The dark face of a toy robot covers a small lamp board and lets two lit eyes through. Datum: the head's centre; x right, y forward, z up.

- The head is an ellipsoid of 17.5 mm radius in plan, 14.4 mm half height. The face should stand slightly proud of it.
- It sits on a dished wall: a hollow cylinder of 12.6 mm radius along x, deepest at y = 6.8.
- The wall has three 2.1 mm holes at x, z = (±6.5, 6.8) and (0, −7.2).
- A 1.7 × 8 mm tapping screw comes forward through the wall's centre, its head seated at y = 5.8.
- The same screw must clamp the lamp board, whose front is at y = 8.9.
- Two 5 mm lamps at x = ±6.2 end at y = 17.5.
- It must survive falls onto the face from 850 mm.

Quantity: 200,000 a year.

One screw has to hold both the face and the board, and nothing may show in front. The visor is an ABS moulding with a 1.4 mm wall. Its outside is the head's own ellipsoid moved 0.4 mm forward, so it reads as a separate face, and its apex at y = 17.9 lies 0.4 mm ahead of the lamps and meets the floor before them in a square fall. At x = ±6.2, though, the skin lies at y = 16.8 and the lamps stand 0.7 mm out of it, so in a fall turned 4° to 42° to either side a lamp lands first. Its flange passes the blow to the board and the wall behind; drops from 850 mm at such angles must still show that lamp and board bear it.

A central post, 3.8 mm across, runs from the inside of the wall back to y = 8.9, where it presses on the board. The screw bites 4.9 mm into it. Its pilot ends 1.4 mm short of the outer skin, so the front stays closed.

Three pegs of 1.96 mm enter the wall's holes and keep the visor straight, and their tips are tapered so that they find the holes together. The eye openings are 5.2 mm, which leaves 0.1 mm round each lamp.

The model, in CadQuery:

```python
"""Visor. The head's centre, the brief's datum, is at z = 70.6 here; x and y are the same."""

import math
import cadquery as cq

FRONT = 1
SIDES = (1, -1)  # right, left
WALL = 1.4  # shells
DRAFT = 0.7
LEAN = math.tan(math.radians(DRAFT))
GAP = 0.1  # between mouldings that lie in each other
PILOT_D = 1.35
BOSS_D = 3.8
HEAD_R, HEAD_H, HEAD_Z = 17.5, 14.4, 70.6
FACE_Y, FACE_R = 6.8, 12.6
VISOR_AHEAD = 0.4
VISOR_PEGS, PEG_D = [(6.5, 77.4), (-6.5, 77.4), (0, 63.4)], 2
EYE_X = 6.2
EYE_D = 5
EYE_BOARD_Y = 8.9


def facing(side, y=0.0):
    """A workplane across the robot at y, which looks toward that side; its second coordinate is the height."""
    return cq.Workplane(cq.Plane((0, y, 0), (-side, 0, 0), (0, side, 0)))


def spindle(d, length, widen=1):
    """A round pin or hole along z with draft: d across at z = 0."""
    return cq.Solid.makeCone(d / 2, d / 2 + widen * length * LEAN, length)


def face_space():
    """What lies in front of the dished face, on which the visor sits."""
    centre = FACE_Y + FACE_R
    dy, dz = FACE_R * math.cos(math.radians(68)), FACE_R * math.sin(math.radians(68))
    ahead = (
        cq.Workplane("XY")
        .box(120, 60, 2 * dz + 80, centered=(True, False, True))
        .translate((0, centre - dy, HEAD_Z))
    )
    return (
        cq.Workplane("YZ", origin=(0, centre, HEAD_Z))
        .circle(FACE_R)
        .extrude(60, both=True)
        .union(ahead)
    )


def visor_egg(wall):
    r, h = HEAD_R - wall, HEAD_H - wall
    ball = (
        cq.Solid.makeSphere(1, angleDegrees1=-90, angleDegrees2=90)
        .rotate(cq.Vector(0, 0, 0), cq.Vector(0, 0, 1), -90)
        .rotate(cq.Vector(0, 0, 0), cq.Vector(1, 0, 0), 90)
    )
    form = ball.transformGeometry(cq.Matrix([[r, 0, 0, 0], [0, r, 0, 0], [0, 0, h, 0]]))
    return cq.Workplane(obj=form).translate((0, VISOR_AHEAD, HEAD_Z))


boss_centre = facing(FRONT, EYE_BOARD_Y).pushPoints([(0, HEAD_Z)])
boss = boss_centre.eachpoint(spindle(BOSS_D, 12), True)
pilot = boss_centre.eachpoint(
    spindle(PILOT_D + 0.05, HEAD_R + VISOR_AHEAD - WALL - EYE_BOARD_Y, -0.75), True
)

peg_tip = cq.Solid.makeCone(PEG_D / 2 - 0.3, PEG_D / 2 - 0.02, 0.3, cq.Vector(0, 0, -0.3))
peg_centres = facing(FRONT, FACE_Y).pushPoints(VISOR_PEGS)
posts = (
    boss.cut(pilot)
    .union(peg_centres.eachpoint(peg_tip, True))
    .union(peg_centres.eachpoint(spindle(PEG_D - 0.04, 12, 0.75), True))
    .intersect(visor_egg(WALL / 2))
)

eyes = (
    facing(FRONT, 12)
    .pushPoints([(s * EYE_X, HEAD_Z) for s in SIDES])
    .circle(EYE_D / 2 + GAP)
    .extrude(10)
)
visor = (
    visor_egg(0)
    .intersect(face_space())
    .cut(visor_egg(WALL))
    .union(posts)
    .cut(eyes)
)

result = visor
```
